A small tracked robot toy must stand still while a child posts cards into it. This part is the track on its left side, and the toy rests on it. Datum: the front wheel's centre, on the body's flat side.

- It goes round three fixed wheels: radius 19.5 mm at the datum, 19.5 mm at 93.5 mm to the rear, and 13 mm at 76 mm to the rear and 42 mm up.
- The two large wheels reach from 1.5 to 12.5 mm out from the body's side, and the small one to 10 mm. They belong to a panel that is screwed to the body, with its back 1.5 mm from it and its edge 5.5 mm inside the wheels' common outline.
- Inside that outline the body's side is sunk 3.5 mm, but for a rim 0.8 mm wide along the outline and a rib 1.2 mm wide that begins 6 mm inside it. Both are level with the flat side and back the track.
- The body's underside is 21.7 mm below the datum and must clear the table.
- The toy weighs about 4.4 N; posting pushes it with up to 0.5 N.
- The track must not come off in a child's hands.
- 30,000 a year.

Grip and a secure hold decide this part. TPE of 70 Shore A grips a table top and can be injection moulded as a closed loop in its final shape, so nothing has to be joined or stretched to length.

The band is 12.5 mm wide, level with the two large wheels, and 2.2 mm thick, with 0.1 mm of play round the wheels. Thirty-five cleats, 1.2 mm high and about 10 mm apart, make it look like a track. Together they put the table 23 mm below the wheel centres, so the body clears it by 1.3 mm.

To keep it on, a flange on the body side reaches 9.2 mm inward from the wheels' outline, 3.7 mm past the panel's edge. It is 1.7 mm thick in a 1.5 mm gap, so the screwed panel squeezes it by 0.2 mm all round. The squeeze alone doesn't keep the loop on. With a plain flange of 8 mm, a finger hooked under a straight run frees it from the panel once it has drawn it out 2.5 mm, and the 16 mm of stretch that clears a large wheel takes little over 20 N (5% of 5.5 MPa, on two strands of 41 mm²); beyond that, only the friction of the squeeze holds. So the flange carries a bead on its body side, 2 mm high and from 7.4 to 9.2 mm inside the wheels' outline, which hooks behind the body's rib with 0.2 mm of play. Flange and bead are 3.7 mm thick together, and would have to be squashed by 60% to pass the 1.5 mm gap. The bead stays 1.5 mm clear of the sunk side, and the loop still drops straight into place before the panel goes on.

The model, in CadQuery:

```python
"""Left tread in side view: X to the rear, Y up, Z out from the body's flat side.

The origin is at table height, 6 mm behind and 23 mm below the front wheel's centre.
"""

import math
import cadquery as cq

DRAFT = 1
RIB_DRAFT = 0.5
PLAY = 0.1
TREAD_W, TREAD_T = 12.5, 2.3
CLEATS, CLEAT_H, CLEAT_ROOT, CLEAT_TIP = 35, 1.2, 1.8, 0.9
TREAD_FLANGE, TREAD_FLANGE_T = 9.2, 1.7
TREAD_BEAD, TREAD_BEAD_H = 7.4, 2  # from here to the flange's edge; it hooks behind the body's rib
WHEEL_R, FRONT_AXLE, WHEELBASE = 19.5, -6, 93.5
AXLE_Z = WHEEL_R + TREAD_T + CLEAT_H
AXLES = [(FRONT_AXLE, AXLE_Z), (FRONT_AXLE + WHEELBASE, AXLE_Z)]
TOP_WHEEL_AT = (70, 65)
TOP_WHEEL_R = 13
TRACK = [(AXLES[0], WHEEL_R), (AXLES[1], WHEEL_R), (TOP_WHEEL_AT, TOP_WHEEL_R)]


def polar(radius, angle, centre=(0, 0)):
    a = math.radians(angle)
    return cq.Vector(centre) + cq.Vector(radius * math.cos(a), radius * math.sin(a))


def drafted(outline, root, tip, angle=DRAFT):
    """The outline, true at the height root, drawn to the height tip with draft."""
    wire = outline.translate(cq.Vector(0, 0, root))
    return cq.Workplane("XY").newObject([wire]).toPending().extrude(tip - root, taper=angle)


def belt_edges(wheels, grow=0):
    """The lines and arcs round (centre, radius) circles that are listed anticlockwise."""
    pairs = list(zip(wheels, wheels[1:] + wheels[:1]))
    spans = [cq.Vector(b) - cq.Vector(a) for (a, _), (b, _) in pairs]
    normals = [math.degrees(math.atan2(v.y, v.x) - math.acos((ra - rb) / v.Length)) for v, ((_, ra), (_, rb)) in zip(spans, pairs)]
    edges = []
    for ((a, ra), (b, rb)), now, after in zip(pairs, normals, normals[1:] + normals[:1]):
        middle = now + (after - now) % 360 / 2
        start, end = polar(ra + grow, now, a), polar(rb + grow, now, b)
        edges.append(cq.Edge.makeLine(start, end))
        edges.append(cq.Edge.makeThreePointArc(end, polar(rb + grow, middle, b), polar(rb + grow, after, b)))
    return edges


def belt(wheels, grow=0):
    """The outline round (centre, radius) circles that are listed anticlockwise."""
    return cq.Wire.assembleEdges(belt_edges(wheels, grow))


# On the straights the cleats' flanks run on into the belt; on the arcs they turn in at the root
tip_points = [(-CLEAT_TIP / 2, -CLEAT_H), (CLEAT_TIP / 2, -CLEAT_H)]
foot = CLEAT_ROOT - CLEAT_TIP / 2
straight_cleat = cq.Wire.makePolygon(tip_points + [(foot, CLEAT_H), (-foot, CLEAT_H)], close=True)
arc_cleat = cq.Wire.makePolygon(tip_points + [(CLEAT_ROOT / 2, 0), (0, CLEAT_H), (-CLEAT_ROOT / 2, 0)], close=True)

rim = belt_edges(TRACK, TREAD_T)
pitch = sum(edge.Length() for edge in rim) / CLEATS
cleats = cq.Workplane("XY")
along = pitch / 2
for edge in rim:
    length = edge.Length()
    profile = straight_cleat if edge.geomType() == "LINE" else arc_cleat
    while along < length:
        spot, way = edge.positionAt(along / length), edge.tangentAt(along / length)
        place = cq.Location(spot, cq.Vector(0, 0, 1), math.degrees(math.atan2(way.y, way.x)))
        cleats.add(drafted(profile.moved(place), TREAD_W, 0, RIB_DRAFT))
        along += pitch
    along -= length

tread = (
    drafted(belt(TRACK, TREAD_T), TREAD_W, 0, RIB_DRAFT)
    .union(cleats)
    .cut(drafted(belt(TRACK, PLAY), TREAD_W, TREAD_FLANGE_T, RIB_DRAFT))
    .union(drafted(belt(TRACK, -TREAD_BEAD), 0, -TREAD_BEAD_H))
    .cut(drafted(belt(TRACK, -TREAD_FLANGE), TREAD_FLANGE_T, -TREAD_BEAD_H))
)

result = tread
```
